This rod links the knob of a hand fuel primer to its piston. Pumped by hand with about 100 N, it strokes 38 mm; out of use, about four turns lock it down a further 4 mm, which also presses the piston onto its seat.

Take the piston's top, in the locked position, as zero. The piston has an M6 hole 8.6 mm deep. The gland above has a plain 8.2 mm hole from 42 to 44.5 mm, then a 9 mm relief, then an M10 x 1 thread from 46.4 to 52 mm, where it ends. The knob's underside is at 53 mm; it has a 6 mm hole, 5 mm deep, and must neither turn nor pull off. The rod sees diesel below and road spray above. One per pump: 1,500 a year.

The rod has to slide through the same gland that it locks into. An 8 mm shaft passes both the 8.2 mm guide and the core of the M10 x 1 thread, so only a short collar at the top needs a thread. That collar has 4.4 mm of M10 x 1, starting 48 mm up. After four turns it has risen 4 mm and is free of the gland.

Below, an M6 end with a 4.6 mm relief lets the 8 mm shoulder pull tight on the piston. Unlocking the knob also tries to unscrew this end, so it goes in with thread-locking compound. The relief is the weakest section, yet 100 N there is only 6 MPa.

On top, a 5 mm long spigot is knurled to 6.08 mm and pressed into the knob's 6 mm hole. The knurl bites against turning and pulling.

The loads allow free-cutting steel, 11SMnPb30. The rod is turned from bar, 65 mm long, threaded, knurled and zinc plated for the exposed end.

The part in OpenSCAD (millimetres):

```openscad
// Primer rod, knob end up. The top of the locked piston, the brief's zero, is at z = 52 here.

$fn = 96;

PRIMER_STROKE = 42;  // from locked to fully drawn out: 4 by the thread, 38 by pumping
GLAND_Z = 94;
GLAND_TOP = 104;
KNOB_Z = 105;
KNOB_H = 7;
LOCK_D = 10;  // the rod screws down on M10 x 1 and presses the piston's cone into the passage
LOCK_L = 4;
PISTON_TOP = GLAND_Z - PRIMER_STROKE;

// A turned outline as [diameter, height] corners.
PRIMER_ROD = [
    [0, PISTON_TOP - 7],
    [4.8, PISTON_TOP - 7],
    [6, PISTON_TOP - 6.4],
    [6, PISTON_TOP - 1.5],
    [4.6, PISTON_TOP - 1.5],
    [4.6, PISTON_TOP],
    [8, PISTON_TOP],
    [8, GLAND_TOP - LOCK_L - 0.6],
    [LOCK_D - 1.2, GLAND_TOP - LOCK_L - 0.6],
    [LOCK_D, GLAND_TOP - LOCK_L],
    [LOCK_D, KNOB_Z - 0.6],
    [LOCK_D - 1.2, KNOB_Z],
    [6.08, KNOB_Z],
    [6.08, KNOB_Z + KNOB_H - 2],  // knurled for the knob
    [0, KNOB_Z + KNOB_H - 2],
];

rotate_extrude()
    polygon([for (p = PRIMER_ROD) [p[0] / 2, p[1]]]);
```
